At the back of a press actuator, this part clamps the force sensor to the body and carries the belt drive's case and the support of the input shaft. From the sensor's rear face: the sensor is 175 mm in diameter with a centring lip 146.96 mm across and 2.5 mm high and a 110 mm hub, flush with that face, that must stay free, and twelve M8 x 50 screws pass through it on a 161 mm circle, starting at 0°, into the body 28 mm ahead; behind, the shaft support has a 91.96 mm spigot and six M6 screws on 104 mm, also from 0°, and the case has four M10 screws at 165 x 160 mm that need 12 mm of shift along the 160 mm direction. The M8 screws pass on 100 kN, and 440 kN in a crash, the spigot brings 10 kN sideways, and the whole unit of about 130 kg is lifted by this part; 120 a year.

One plate of C45 does the clamping, carrying and lifting. It is cut from plate, its centre is turned, and the rest is milled and drilled before blackening.

A square of 195 mm puts the case's slots in the corners, outside the 175 mm sensor, so the M10 screws are reached from the front. The slots are 11 x 26 mm and give 15 mm of shift.

The plate is 15 mm thick. Counterbores sink the M8 heads and leave 6 mm beneath them. At 100 kN / 12 = 8.3 kN a screw, the shear under a 13 mm head is 34 N/mm², and 150 in a crash.

A recess 147 mm wide and 3 mm deep centres on the sensor's lip and clears its hub, and the 92 mm bore takes the support's spigot. Two M10 threads at 15° and 195°, between the clamping screws, take hoist rings.

The model, in CadQuery:

```python
"""Rear plate."""

import cadquery as cq

EDGE = 0.5
CLEARANCE = {3: 3.2, 4: 4.5, 5: 5.5, 6: 6.6, 8: 9, 10: 11, 12: 13.5}
COUNTERBORE = {4: (8, 4.5), 5: (9.5, 5.5), 6: (11, 6.5), 8: (14, 9), 10: (17, 11), 12: (20, 13)}  # diameter, depth
REAR_BORE = 147
PLATE_W, PLATE_T, PLATE_CORNER = 195, 15, 3
SLOT_W, SLOT_L, SLOT_GRID = 11, 26, (165, 160)
PLATE_RECESS, PLATE_BORE = 3, 92
REAR_CIRCLE, REAR_SCREWS, REAR_SCREW = 161, 12, (8, 50)
LIFT_HOLES, LIFT_THREAD, LIFT_AT = 2, 10, 15  # for M10 swivel hoist rings of 500 kg each
SUPPORT_CIRCLE, SUPPORT_SCREWS, SUPPORT_SCREW = 104, 6, (6, 16)


def profile(*points):
    """Half the section of a turned piece, from (diameter, z) pairs."""
    return cq.Workplane("XZ").polyline([(d / 2, z) for d, z in points]).close()


plate = (
    cq.Workplane("XY")
    .box(PLATE_W, PLATE_W, PLATE_T, centered=(True, True, False))
    .edges("|Z").fillet(PLATE_CORNER)
    .faces("|Z").edges().chamfer(EDGE)
)

recess = profile(  # the recess centres on the sensor's rim and clears its hub
    (0, 0), (REAR_BORE + 2 * EDGE, 0), (REAR_BORE, EDGE), (REAR_BORE, PLATE_RECESS), (PLATE_BORE + 2 * EDGE, PLATE_RECESS),
    (PLATE_BORE, PLATE_RECESS + EDGE), (PLATE_BORE, PLATE_T - EDGE), (PLATE_BORE + 2 * EDGE, PLATE_T), (0, PLATE_T),
).revolve()

result = (
    plate.cut(recess)
    .faces(">Z").workplane(origin=(0, 0, PLATE_T))
    .rarray(*SLOT_GRID, 2, 2)  # the drive's case slides in these to tension its belt
    .slot2D(SLOT_L, SLOT_W, 90).cutThruAll()
    .polarArray(REAR_CIRCLE / 2, 0, 360, REAR_SCREWS)
    .cboreHole(CLEARANCE[REAR_SCREW[0]], *COUNTERBORE[REAR_SCREW[0]])
    .polarArray(SUPPORT_CIRCLE / 2, 0, 360, SUPPORT_SCREWS).hole(SUPPORT_SCREW[0])
    .polarArray(REAR_CIRCLE / 2, LIFT_AT, 360, LIFT_HOLES).hole(LIFT_THREAD)
)
```
